This is the left arm of a plastic toy robot, 200,000 a year: it looks jointed, but turns only at the shoulder, all the way round, and must stay where a child puts it while its hand holds a 6 g hexagonal pencil, 6.8 to 7.2 mm across flats, lying crosswise 35 mm from the shoulder axis (2.1 N mm). Measured from the robot's middle plane, the body's side wall runs from 17.0 to 18.3 mm and has a 12.6 mm bearing hole, split through its axis so that the arm can be laid in before the body closes. Inside, a springy leaf carries a ridge that points at the axis, begins 4 mm from it and rises to 15.3 mm from the middle plane; nothing may stand further out than 35 mm.

One ABS moulding does the job. The groove that straddles the body wall can't be drawn along the shoulder axis, so the tool needs slides.

A 12.4 mm journal turns in the 12.6 mm hole. A 13.6 mm flange inside the wall and a 15.2 mm collar outside keep the arm in, with 0.35 mm for end play and the wall's mould draft. The flange's inner face has 20 notches, 0.55 mm deep, so the leaf's ridge clicks every 18° and holds the pose.

The hand is a C-shaped barrel, 9 mm long, with a 7.3 mm bore and a 6.5 mm mouth. The mouth is narrower than the thinnest pencil, so the 1.25 mm wall springs open and then keeps hold. Its lips flare to guide the pencil in.

The shoulder is cored to 10.4 mm, which leaves a 1 mm journal wall, and pockets from the inner side lighten the arm and lessen sink marks. They don't rule them out: the drum's wall is still about 3.5 mm thick, and between the elbow's and the cuff's pockets the forearm is solid, 4.8 mm thick. Elbow and cuff are raised discs. The outermost face is at 30.1 mm.

The part in build123d (millimetres):

```python
"""Left arm. Z runs outward along the shoulder axis from the robot's middle plane, and sizes named _X are measured along it; X is rearward and Y up."""

from functools import cache
from math import cos, radians, sin, sqrt, tan
from build123d import *

DRAFT = 1.0
RIB_DRAFT = 0.55
JOURNAL_D, FLANGE_D, HUB_BORE = 12.4, 13.6, 10.4
FLANGE_X, COLLAR_X, DRUM_X, CAP_X = (14.9, 16.85), 18.5, (20.9, 28.4), 30.1
NOTCHES, NOTCH_DEEP, NOTCH_HALF = 20, 0.55, 0.75
COLLAR_D, DRUM_D, CAP_D = 15.2, 17.4, 9.6
BAND_WIDE, BAND_STEP = 1.3, 0.2
ARM_X = (22.8, 27.6)
ELBOW, ELBOW_D = (8.2, -13.0), 10.4
CUFF, CUFF_D = (3.5, -23.9), 8.2
ARM_OUTLINE = ((-4.2, -5.5), (1.9, -15.6), (-2.0, -30.7), (3.6, -31.9), (9.9, -17.5), (12.0, -10.0), (6.8, -2.0))
ARM_POCKETS = ((ELBOW, 6.8), (CUFF, 5.0), ((1.6, -10.2), 2.8))  # cored from the inner side
REACH, HAND_D, HAND_X = 35.0, 9.8, (21.0, 30.0)
HAND_BORE, HAND_MOUTH, MOUTH_ANGLE, MOUTH_FLARE = 7.3, 6.5, -12, 15  # takes a hexagonal pencil of 6.8 to 7.2 across flats with under 20 N
FINGERTIP, HAND_STRETCH = 4.1, 1.8
ARM_POSE = {"left": 3, "right": -15}


def polar(r, angle, about=(0, 0)):
    return about[0] + r * cos(radians(angle)), about[1] + r * sin(radians(angle))


PALM_X = sum(HAND_X) / 2


def outline(points):
    face = Face(Wire.make_polygon([(x, y, 0) for x, y in points]))
    return face if face.normal_at().Z > 0 else -face


def rect(x0, x1, y0, y1, r=0):
    face = outline([(x0, y0), (x1, y0), (x1, y1), (x0, y1)])
    return face.fillet_2d(r, face.vertices()) if r else face


def disc(d, at=(0, 0)):
    return Face(Wire.make_circle(d / 2, Plane((*at, 0))))


def prism(sketch, z0, z1, draft=0):
    """The sketch, true at z0 and extruded to z1; it narrows on the way by the draft."""
    solids = []
    for face in sketch.faces():
        solid = Solid.extrude(Pos(0, 0, z0) * face, (0, 0, z1 - z0))
        if draft:
            sides = [f for f in solid.faces() if f.bounding_box().size.Z > abs(z1 - z0) / 2]
            solid = solid.draft(sides, Plane((0, 0, z0), z_dir=(0, 0, z1 - z0)), draft)
        solids.append(solid)
    return solids[0] if len(solids) == 1 else Compound(solids)


def along_x(sketch, x0, x1):
    """A sketch in (y, z), extruded along X."""
    return Plane.YZ.location * prism(sketch, x0, x1)


def turned(points, axis=Axis.Z):
    """A profile of (radius, length), revolved about X, Y or Z."""
    spots = {"X": lambda r, s: (s, r, 0), "Y": lambda r, s: (r, s, 0), "Z": lambda r, s: (r, 0, s)}["XYZ"[list(axis.direction).index(1)]]
    return Solid.revolve(Face(Wire.make_polygon([spots(*p) for p in points])), 360, axis)


def cut(shapes):
    add(shapes, mode=Mode.SUBTRACT)


def level(shape, z):
    return shape.edges().filter_by(lambda e: abs(e.bounding_box().min.Z - z) < 1e-3 and e.bounding_box().size.Z < 1e-3)


@cache
def make_left_arm():
    (inner, outer), hand, lean = ARM_X, (0, -REACH), tan(radians(1.5))
    with BuildPart() as arm:
        # Shoulder drum with its band, cap, collar, journal and flange
        r, band = DRUM_D / 2, DRUM_X[0] + BAND_WIDE
        add(turned([(0, DRUM_X[0]), (r - BAND_STEP - BAND_WIDE * lean, DRUM_X[0]), (r - BAND_STEP, band - BAND_STEP), (r - (inner - band) * lean, band), (r, inner),
                    (r - (DRUM_X[1] - inner) * 2 * lean, DRUM_X[1]), (0, DRUM_X[1])]))
        fillet(level(arm.part, DRUM_X[1]), 1.0)
        fillet(level(arm.part, DRUM_X[0]), 0.5)
        add(turned([(0, FLANGE_X[0]), (FLANGE_D / 2 - 0.1, FLANGE_X[0]), (FLANGE_D / 2, FLANGE_X[1]), (JOURNAL_D / 2, FLANGE_X[1]),
                    (JOURNAL_D / 2, COLLAR_X), (COLLAR_D / 2 - 0.1, COLLAR_X), (COLLAR_D / 2, DRUM_X[0]), (0, DRUM_X[0])]))
        notch = along_x(outline([(y, FLANGE_X[0] + z) for y, z in ((-NOTCH_HALF, 0), (NOTCH_HALF, 0), (0.1, NOTCH_DEEP), (-0.1, NOTCH_DEEP))]), HUB_BORE / 2 - 0.5, FLANGE_D)
        cut([notch.rotate(Axis.Z, 360 * k / NOTCHES - ARM_POSE["left"]) for k in range(NOTCHES)])
        # Upper arm, elbow and forearm
        bar = prism(outline(ARM_OUTLINE), inner, outer, DRAFT)
        add(bar.fillet(0.5, level(bar, outer)))
        for at, d in ((ELBOW, ELBOW_D), (CUFF, CUFF_D)):
            joint = prism(disc(d, at), inner, outer + 0.15, DRAFT)
            add(joint.fillet(0.5, level(joint, outer + 0.15)))
        for at, d, top in (((0, 0), CAP_D, CAP_X), (ELBOW, 6.6, outer + 1.2), (CUFF, 4.6, outer + 1.1)):
            cap = prism(disc(d + 0.3, at), outer - 0.5, top, 5)
            add(cap.fillet(0.45, level(cap, top)))
        # Hand: a barrel with a seam round its middle and a flared mouth, its fingertips rounded
        r, grip, pinch = HAND_D / 2, HAND_BORE / 2, HAND_MOUTH / 2
        oval = disc(HAND_D) + disc(HAND_D, (0, -HAND_STRETCH)) + rect(-r, r, -HAND_STRETCH, 0)
        palm = prism(oval, PALM_X, HAND_X[0], 1.5) + prism(oval, PALM_X, HAND_X[1], 1.5)
        palm = palm.solid().fillet(0.5, level(palm, HAND_X[0]) + level(palm, HAND_X[1]))
        tips = rect(-FINGERTIP, r + 4, HAND_X[0] - 0.1, HAND_X[1] + 0.1)
        palm &= along_x(tips.fillet_2d(3.4, tips.vertices().group_by(Axis.X)[0]), -6, 6)
        place = Pos(*hand) * Rot(0, 0, MOUTH_ANGLE)
        add(place * palm)
        lip = (pinch, -sqrt(grip ** 2 - pinch ** 2) - 0.3)
        jaw = [(pinch, 0), lip, polar(5, MOUTH_FLARE - 90, lip)]
        for end, way in zip(HAND_X, (-1, 1)):
            cut(place * prism(outline(jaw + [(-x, y) for x, y in jaw[::-1]]), PALM_X, end + way, -RIB_DRAFT))
            cut(place * turned([(0, PALM_X), (grip, PALM_X), (grip + 0.04, end - way), (grip + 0.4, end), (0, end)]))
        # Cored from the inner side
        cut(prism(disc(HUB_BORE), FLANGE_X[0], DRUM_X[1] - 1.4, RIB_DRAFT))
        cut([prism(disc(d, at), inner, outer - 1.2, DRAFT) for at, d in ARM_POCKETS])
    return arm.part


result = make_left_arm()
```
